In a block of four mains outlets, one conductor must join the four tags of the same pole and pass up to 10 A on to the next block. The tags stand in a row, 24 mm apart; each is 4 mm wide, 0.8 thick and 6 long. Wires arrive on 6.3 × 0.8 mm push-on receptacles and may come from either end. The rows of the other poles are 7 mm away, square to the tags' flat faces, and need at least 3 mm of air. Blocks follow each other every 101.5 mm. With three poles and three blocks in each unit, 36,000 are used a year.

At 36,000 a year a progressive die pays, so joints and terminals are formed in the strip itself. Brass 0.8 mm thick matches the receptacles, conducts well and solders easily once tinned.

The strip is 86 mm long and 6 wide, a section of 4.8 mm². Four lanced loops, 24 mm apart, slip over the tags with 0.1 mm of play and hold the strip for soldering. They are 9.5 mm long for 1.7 mm of height, so that the straps do not tear. Loops included, the strip is 2.5 mm thick, which leaves 4.5 mm of air to the next pole.

A 6.3 mm tab at each end lets wires come from either side. Its 1.65 mm hole leaves 3.7 mm², the smallest section: 10 A gives 2.7 A/mm² there. Corners are rounded to 0.8 mm for the die.

The model, in FreeCAD:

```python
"""Bus strip."""

from math import radians, tan

import FreeCAD as App
import Part
from FreeCAD import Vector

OUTLET_PITCH = 24
OUTLET_X = [(i - 1.5) * OUTLET_PITCH for i in range(4)]
TAB_W, TAB_T, TAB_L, TAB_HOLE = 6.3, 0.8, 8, 1.65
STRIP_L = 86
STRIP_W = 6
STRIP_R = 0.8
LOOP_L, LOOP_W, LOOP_H = 9.5, 2, 2 * TAB_T + 0.1  # each outlet's tag goes through a lanced loop
STRIP_TAB_X = (STRIP_L - TAB_W) / 2
STRIP_HALF = [(STRIP_L / 2 - TAB_W, -STRIP_W), (STRIP_L / 2 - TAB_W, -STRIP_W - STRIP_R - TAB_L), (STRIP_L / 2, -STRIP_W - STRIP_R - TAB_L), (STRIP_L / 2, 0)]
STRIP_OUTLINE = STRIP_HALF + [(-x, y) for x, y in STRIP_HALF[::-1]]
STRIP_HOLES = [(s * STRIP_TAB_X, -STRIP_W - STRIP_R - TAB_L / 2) for s in (-1, 1)]


def prism(points, direction):
    """A closed polygon, extruded along direction."""
    return Part.Face(Part.makePolygon(points + points[:1])).extrude(direction)


def bridge(length, width, h, t):
    """A strap along x, lanced h up from a sheet whose underside is z = 0."""
    foot, top, knee = length / 2, length / 2 - h, t / 2 * tan(radians(45 / 2))
    half = [(top - knee, h), (foot - knee, 0), (foot + knee, 0), (foot + knee, t), (top + knee, h + t)]
    outline = half + [(-x, z) for x, z in half[::-1]]
    return prism([Vector(x, -width / 2, z) for x, z in outline], Vector(0, width, 0))


# joins one pole of four outlets, with a push-on tab at each end
strip = prism([Vector(x, y, 0) for x, y in STRIP_OUTLINE], Vector(0, 0, TAB_T))
upright = [e for e in strip.Edges if e.BoundBox.ZLength > TAB_T / 2]
strip = strip.makeFillet(STRIP_R, upright)
holes = [Part.makeCylinder(TAB_HOLE / 2, TAB_T + 2, Vector(x, y, -1)) for x, y in STRIP_HOLES]
slots = [Part.makeBox(LOOP_L, LOOP_W, TAB_T + 2, Vector(x - LOOP_L / 2, -STRIP_W / 2 - LOOP_W / 2, -1)) for x in OUTLET_X]
strip = strip.cut(holes + slots)

loop = bridge(LOOP_L, LOOP_W, LOOP_H, TAB_T)
loop.rotate(Vector(0, 0, 0), Vector(1, 0, 0), 180)
strip = strip.fuse([loop.translated(Vector(x, -STRIP_W / 2, TAB_T)) for x in OUTLET_X])

result = strip.removeSplitter()
Part.show(result)
```
